Four M5 cap screws hold the front of a robot's gripper together, and their heads would bear straight on a thin sheet cover. I'd like a piece between the heads and the cover.

Seen from the front, with zero at mid-width on the cover's lower edge, the screws sit at ±24 mm, 10 and 29 mm up. Their heads are 8.5 mm across. The cover is flat there, in 2 mm aluminium. Two more screws, with heads of the same size, hold the cover at ±57 mm, 21 mm up, and must stay free to undo by themselves. Don't reach below the cover's edge.

A heavy pot adds up to 400 N to an upper screw, on top of its tightening. The piece is in plain sight, and hands will touch it. It stands in rain. Quantity: 60 a year.

One plate under all four heads spreads their pressure and keeps them from digging into the thin cover. Four washers would do part of that, but they would be loose pieces to drop and wouldn't tie the screws together.

It is laser-cut from 2 mm aluminium, the same metal as the cover, so the two don't corrode each other in the rain. Tumbling takes off the sharp edges that hands would find, and anodising finishes it.

The plate is 64 mm wide and 35 high. It starts flush with the cover's lower edge and ends 6 mm above the upper screws. At the sides it stops 32 mm from the middle, more than 20 mm short of the cover's own screw heads. The holes are 5.5 mm, and the corners have a 1 mm radius.

The part in CadQuery (millimetres):

```python
"""Clamp plate, drawn where it stands on the robot, which faces -y and has its own left at +x.
The brief's zero, at mid-width on the cover's lower edge, is x = 0, z = 412 here. The plate's back lies on the cover at y = -156."""

import cadquery as cq

YOKE_Y = -148
YOKE_T = 6
YOKE_CHIN = 412
YOKE_FRONT = YOKE_Y - YOKE_T
COVER_T = 2
CLEAR = {3: 3.4, 4: 4.5, 5: 5.5, 6: 6.6, 8: 9}
SIDES = (1, -1)

HEAD_SCREWS = [(side * 24, z) for side in SIDES for z in (422, 441)]

result = (
    cq.Workplane("XZ", origin=(0, YOKE_FRONT - COVER_T, 0))
    .moveTo(0, (YOKE_CHIN + 447) / 2)
    .rect(64, 447 - YOKE_CHIN)
    .extrude(COVER_T)
    .edges("|Y")
    .fillet(1)
    .faces("<Y")
    .workplane(origin=(0, 0, 0))
    .pushPoints(HEAD_SCREWS)
    .hole(CLEAR[5])
)
```
